- Cross member of a welded steel desk for a punching station. One piece serves in two places, both between side members whose facing sides are 560 mm apart.
- Heights are from the floor; y runs rearwards from the table's centre.
- Place 1, under a drawer: welded to 40 mm square posts that stand from y = −285 to −245. Knees need the space below 570 mm; the drawer front starts at 612 mm. A roof sheet is welded along the rear side.
- Place 2, under the table slab: welded to 40 mm square joists, with its top at 755 mm to bear the slab. An opening in the slab begins at y = −72, and the drawer's tray reaches up to 695 mm.
- Load: 500 N down at mid-span, from a person leaning on the table.
- Dry indoor use; 720 a year.

Place 1 leaves 42 mm of height, so a 40 mm member fits both places and matches the tubes it meets. I use S235 square tube, 40 × 40 × 2 mm, sawn square to 560 mm. A folded channel would be open on one side and twist when the slab is loaded off its middle.

Taken as simply supported, 500 N at mid-span gives 500 × 560 / 4 = 70,000 N mm. With a section modulus of about 3,540 mm³ that is 20 MPa, and the tube sags 0.12 mm. The welded ends make it stiffer still.

The flat sides give the roof sheet a face to weld to and the slab a level seat. There are no holes, so one saw stop makes the piece for both places. It is powder coated with the welded frame.

The model, in CadQuery:

```python
"""Knee rail."""

import cadquery as cq

TUBE, TUBE_WALL, TUBE_R = 40, 2, 3
BASE_W = 1120
PEDESTAL = 280
OUTER_X = BASE_W / 2
KNEE_X = OUTER_X - PEDESTAL


def rounded(w, h, r):
    return cq.Sketch().rect(w, h).vertices().fillet(r)


def tube(length, size=TUBE):
    """Square tube along x, about its middle."""
    bore = size - 2 * TUBE_WALL
    outer = cq.Workplane("YZ").placeSketch(rounded(size, size, TUBE_R)).extrude(length / 2, both=True)
    inner = cq.Workplane("YZ").placeSketch(rounded(bore, bore, TUBE_R - TUBE_WALL)).extrude(length / 2, both=True)
    return outer.cut(inner)


length = 2 * KNEE_X

result = tube(length)
```
